Datum: robot's centre; x rearward, y right, z from the floor.
- Lid over filter and fan inlet of a removable dust box; air passes beneath it from one to the other. Opened by hand to change the filter, which should be visible.
- Deck: z 65. Foam seal on it, 2 thick and 4.4 wide, outer edge x 68.8 to 131.2, y −85.2 to 83.2.
- Filter frame: top at z 65.5, x 78.3 to 121.7, y −5.7 to 73.7. Fan inlet: 31 across at (97, −57).
- Hinge: 2 mm pins at y −89, z 69, held in lugs at x 74.5 to 80 and 112 to 117.5; opens 118°.
- Keeper: wall at y 87.3 to 89.8, with a window at x 97.5 to 103.5, up to z 69.55.
- Screw head at (78, −17), 1.9 high.
- The box slides in under a roof at z 73.4.
- Suction 2,500 Pa. 50,000 a year.

Suction pulls the lid down with 0.0025 × 60 × 166 = 25 N, so it helps the seal, and the catch only has to hold against the foam. The lid is a tray of smoked polycarbonate, injection moulded, 2 mm thick. Its rim at z 66.3 squeezes the foam by a third. The roof inside is at z 70.5, which leaves 5.5 mm of height for the air.

Two long ribs stiffen the tray. They reach down to the filter's frame and hold it in place. The top is at z 72.5 with a bevelled edge, so it slides under the robot's roof with 0.9 mm to spare.

The catch is a springy arm, 29 mm long and 2 mm thick, beside the lid's edge. Its barb bites 0.7 mm into the keeper's window. Closing strains it by about 1.5 × 2 × 0.7/17.5² = 0.7 %, which polycarbonate stands repeatedly. When squeezed, the arm meets the lid's wall after 3 mm, so it cannot be overbent. Two lugs with 2.15 mm holes turn freely on the pins.

CAD program (CadQuery, mm):

```python
"""Box lid."""

import math
import cadquery as cq

DRAFT = 0.6
WALL = 2.0
ROOT = 0.8
PIN_RUN = 2.15
DECK = 73.5
BOX_TOP = 63.0
BOX_DECK = BOX_TOP + WALL
BOX_SCREW = (78, -17)
CATCH_L = 29.0
CATCH_W = 6.0
CATCH_BARB = (15.0, 20.0)
CATCH_BITE = 0.7
LID_CATCH = (83.0, 85.0)
LID_BARB = 69.5
FILTER_X = (76.0, 124.0)
FILTER_Y = (-8.0, 76.0)
FILTER_GAP = 2.3
LID_X = (70.0, 130.0)
LID_Y = (-84.0, 82.0)
LID_Z = (66.3, 72.5)
LID_HINGE = (-89.0, 69.0)
LID_LUGS = (76.0, 112.0)


def rect(x0, x1, y0, y1, z, radius=0):
    """A rectangle at level z, ready to extrude; radius: that of its corners."""
    sketch = cq.Sketch().rect(x1 - x0, y1 - y0)
    if radius:
        sketch = sketch.vertices().fillet(radius).reset()
    return cq.Workplane("XY", origin=((x0 + x1) / 2, (y0 + y1) / 2, z)).placeSketch(sketch)


def taper(height, angle=DRAFT):
    return abs(height) * math.tan(math.radians(angle))


def rooted(x0, x1, y0, y1, z0, z1, floor, radius=ROOT, angle=DRAFT):
    """A rib from z0, within a floor, to z1; its root is rounded where it leaves it."""
    more = radius + 0.1
    rib = rect(x0, x1, y0, y1, z0).extrude(z1 - z0, taper=angle)
    foot = rect(x0 - more, x1 + more, y0 - more, y1 + more, z0, more).extrude(floor - z0)
    root_edges = cq.selectors.BoxSelector((x0, y0, floor - 0.01), (x1, y1, floor + 0.01), boundingbox=True)
    return rib.union(foot).edges(root_edges).fillet(radius)


LID_KEEPER = (LID_CATCH[1] + WALL + 0.3, LID_CATCH[1] + WALL + 2.8)


def lid_plan(z, more=0.0):
    return rect(LID_X[0] - more, LID_X[1] + more, LID_Y[0] - more, LID_Y[1] + more, z, 8 + more)


(y, z), (root, inner) = LID_HINGE, LID_CATCH

bevel_z = LID_Z[1] - 1
lid = lid_plan(LID_Z[0]).extrude(bevel_z - LID_Z[0], taper=2)
lid = lid.union(lid_plan(bevel_z, -taper(bevel_z - LID_Z[0], 2)).extrude(1, taper=50))  # bevel that leads it under the robot's roof

# catch: squeezed toward the lid, whose wall stops it
catch = rect(root - 5, root + CATCH_L, LID_Y[1] - 1.5, inner + WALL, LID_Z[0], 0.8).extrude(CATCH_W - 0.2, taper=DRAFT)
catch = catch.cut(
    rect(root - 1, root + CATCH_L + 5, LID_Y[1] - 4, inner, LID_Z[0] - 0.5, 2).extrude(LID_Z[1] - LID_Z[0] + 0.5, taper=-DRAFT)
)
barb = (
    cq.Workplane("YZ", origin=(root + CATCH_BARB[0], 0, 0))
    .polyline([
        (inner + 1, LID_Z[0]),
        (inner + WALL, LID_Z[0]),
        (LID_KEEPER[0] + CATCH_BITE, LID_BARB - 0.8),
        (LID_KEEPER[0] + CATCH_BITE, LID_BARB),
        (inner + 1, LID_BARB),
    ])
    .close()
    .extrude(CATCH_BARB[1] - CATCH_BARB[0])
)
lid = lid.union(catch.union(barb))

# the lid's two hinge lugs, between the deck's
lug_r = z - LID_Z[0]
knuckle = (
    cq.Workplane("YZ", origin=(LID_X[0], 0, 0))
    .moveTo(y + 6.5, z - lug_r)
    .lineTo(y, z - lug_r)
    .threePointArc((y - lug_r, z), (y, z + lug_r))
    .lineTo(y + 6.5, z + lug_r)
    .close()
    .extrude(LID_X[1] - LID_X[0])
)
for x0, x1 in [(LID_LUGS[0] + 4.3, LID_LUGS[0] + 13), (LID_LUGS[1] - 9, LID_LUGS[1] - 0.3)]:
    blank = rect(x0, x1, y - 5, y + 7, LID_Z[0]).extrude(DECK - LID_Z[0], taper=DRAFT)
    lid = lid.union(knuckle.intersect(blank))

cavity = (
    lid_plan(LID_Z[0] - 1, -WALL)
    .extrude(LID_Z[1] - WALL - (LID_Z[0] - 1), taper=2)
    .faces(">Z")
    .edges()
    .fillet(WALL / 2)
)
lid = lid.cut(cavity)

# ribs that stiffen the lid and hold the filter down
ribs = (FILTER_X[0] + FILTER_GAP + 0.8, FILTER_X[1] - FILTER_GAP - 0.8)
for x in ribs:
    lid = lid.union(
        rooted(x - 0.9, x + 0.9, LID_Y[0] + 1.5, FILTER_Y[1], LID_Z[1] - 1.2, BOX_DECK + 0.5, LID_Z[1] - WALL)
    )

screw_x, screw_y = BOX_SCREW
lid = lid.cut(rect(screw_x - 4, screw_x + 4, screw_y - 3, screw_y + 3, BOX_DECK).extrude(2.3, taper=DRAFT))  # clears a screw's head
lid = lid.cut(rect(*LID_X, LID_Y[0], LID_Y[0] + 4, BOX_DECK).extrude(LID_Z[0] - BOX_DECK))  # and the gasket

# backs the hinge, from each rib outward
backing = rooted(
    LID_X[0] + 6, LID_X[1] - 6, LID_Y[0] + 1.5, LID_Y[0] + 4, LID_Z[1] - 1.2, LID_Z[0], LID_Z[1] - WALL, angle=2
)
backing = backing.cut(rect(*ribs, LID_Y[0], LID_Y[0] + 6, BOX_DECK).extrude(LID_Z[1] - BOX_DECK))
lid = lid.union(backing)

pin = cq.Workplane("YZ", origin=(LID_LUGS[0], y, z)).circle(PIN_RUN / 2).extrude(LID_LUGS[1] - LID_LUGS[0])
lid = lid.cut(pin)

result = lid
```
